Running free on a fixed, hardened 3.006 mm pin, this pinion is driven by a brass wheel pressed on its lower end (4.5 mm bore, 1.8 mm thick) and turns a steel wheel of 57 teeth, module 0.4, profile shift -0.5 and 2.5 mm face, 14 mm away, at a ratio of 57:13. The end under the brass wheel rubs on an aluminium boss and has to stand 0.1 mm proud of the wheel; the steel wheel's face lies 2.3 to 4.8 mm above that boss, and the next gear on the pin begins at 5.2 mm. Stall torque is 0.18 N m, speed up to 2,800 rpm, in grease, and 20,000 are used a year.

Thirteen teeth at module 0.4 leave little metal round a 3 mm pin. A profile shift of +0.5 raises the root circle to 4.6 mm and leaves 0.78 mm over the bore, and it prevents undercut.

The teeth carry 0.18 N m / 2.6 mm = 70 N and the bore runs on a hard pin, so I use 16MnCr5, hobbed and case-hardened. They are 3.3 mm wide, which overlaps the steel wheel by 0.4 mm at each end.

Below them is a knurled spigot, 4.54 mm across and 1.9 mm long. Its hard crests bite into the brass, and its end stands 0.1 mm out, so steel rather than brass takes the thrust.

Pressing on the wheel closes the bore by about 0.015 mm. It is therefore made 3.04 mm and ends with about 0.02 mm of running play.

CAD program (FreeCAD, mm):

```python
"""First pinion."""

import math

import FreeCAD as App
import Part
from FreeCAD import Vector

LEAD_IN = 0.3  # chamfer at seats and pilots


class Teeth:
    def __init__(self, module, count, shift, backlash):
        self.module = module
        self.count = count
        self.shift = shift
        self.backlash = backlash

    @property
    def tip_d(self):
        return self.module * (self.count + 2 + 2 * self.shift)

    @property
    def root_d(self):
        return self.module * (self.count - 2.5 + 2 * self.shift)


FREE_MESH = 0.025
PINION_1 = Teeth(0.4, 13, 0.5, FREE_MESH)
PRESSURE_ANGLE, TOOTH_CHAMFER = 20, 0.15
CENTRE_PIN_D = 3
RUNNING = 0.025
KNURL_PRESS = 0.04
CLOSURE = 0.015  # the bores of bushes and pinions are made so much larger, as pressing them in closes them
PINION_BORE = CENTRE_PIN_D + RUNNING + CLOSURE
SMALL_SPIGOT = 4.5
SPIGOT_PROUD = 0.1  # the hard spigot is the thrust face
WHEEL_1_H = 1.8
PINION_1_W = 3.3
SPIGOT_1_L = WHEEL_1_H + SPIGOT_PROUD


def turned(profile):
    """The solid of a half section, given as (diameter, z) corners."""
    # drawn on the -x side, so that the seam falls in a tooth gap
    points = [Vector(-d / 2, 0, z) for d, z in profile]
    face = Part.Face(Part.makePolygon(points + points[:1]))
    return face.revolve(Vector(0, 0, 0), Vector(0, 0, 1), 360)


def tooth_gaps(teeth):
    """The involute gaps of a spur gear that has a tooth on +x."""
    pressure = math.radians(PRESSURE_ANGLE)
    pitch_r, root_r, out_r = teeth.module * teeth.count / 2, teeth.root_d / 2, teeth.tip_d / 2 + 0.02
    base_r = pitch_r * math.cos(pressure)
    thickness = teeth.module * (math.pi / 2 + 2 * teeth.shift * math.tan(pressure)) - teeth.backlash

    def flank(r, side):
        roll = math.acos(min(base_r / r, 1))
        half_tooth = thickness / 2 / pitch_r + math.tan(pressure) - pressure - math.tan(roll) + roll
        angle = side * (math.pi / teeth.count - half_tooth)
        return Vector(r * math.cos(angle), r * math.sin(angle), 0)

    def spline(side):
        curve = Part.BSplineCurve()
        curve.interpolate([flank(r, side) for r in radii])
        return curve.toShape()

    radii = [root_r + (out_r - root_r) * k / 6 for k in range(7)]
    outer = Vector(out_r + teeth.module, 0, 0)
    gap = Part.Face(Part.Wire([
        spline(-1),
        Part.makeLine(flank(out_r, -1), outer),
        Part.makeLine(outer, flank(out_r, 1)),
        spline(1),
        Part.makeLine(flank(root_r, 1), flank(root_r, -1)),
    ]))
    return [gap.rotated(Vector(0, 0, 0), Vector(0, 0, 1), (2 * k + 1) * 180 / teeth.count)
            for k in range(teeth.count)]


def rim(teeth, z0, z1):
    """The chamfered outside of a toothed rim, from below upward."""
    d, c = teeth.tip_d, TOOTH_CHAMFER
    return [(d - 2 * c, z0), (d, z0 + c), (d, z1 - c), (d - 2 * c, z1)]


def bore(d, z0, z1, c=LEAD_IN):
    """A bore with a lead-in at each end, from above downward."""
    return [(d + 2 * c, z1), (d, z1 - c), (d, z0 + c), (d + 2 * c, z0)]


def pinion_outside(teeth, width, spigot, z0, z1):
    """Teeth above; from z0 to z1 a knurled spigot, whose hard crests bite into the wheel's soft hub."""
    d = spigot + KNURL_PRESS
    return [(d - 2 * TOOTH_CHAMFER, z0), (d, z0 + TOOTH_CHAMFER), (d, z1), *rim(teeth, z1, z1 + width)]


def pinion_profile(teeth, width, spigot, length):
    return [*pinion_outside(teeth, width, spigot, 0, length), *bore(PINION_BORE, 0, length + width)]


profile = pinion_profile(PINION_1, PINION_1_W, SMALL_SPIGOT, SPIGOT_1_L)
teeth = PINION_1
z0 = SPIGOT_1_L
z1 = SPIGOT_1_L + PINION_1_W

gaps = [gap.translated(Vector(0, 0, z0)).extrude(Vector(0, 0, z1 - z0)) for gap in tooth_gaps(teeth)]

result = turned(profile).cut(gaps)
Part.show(result)
```
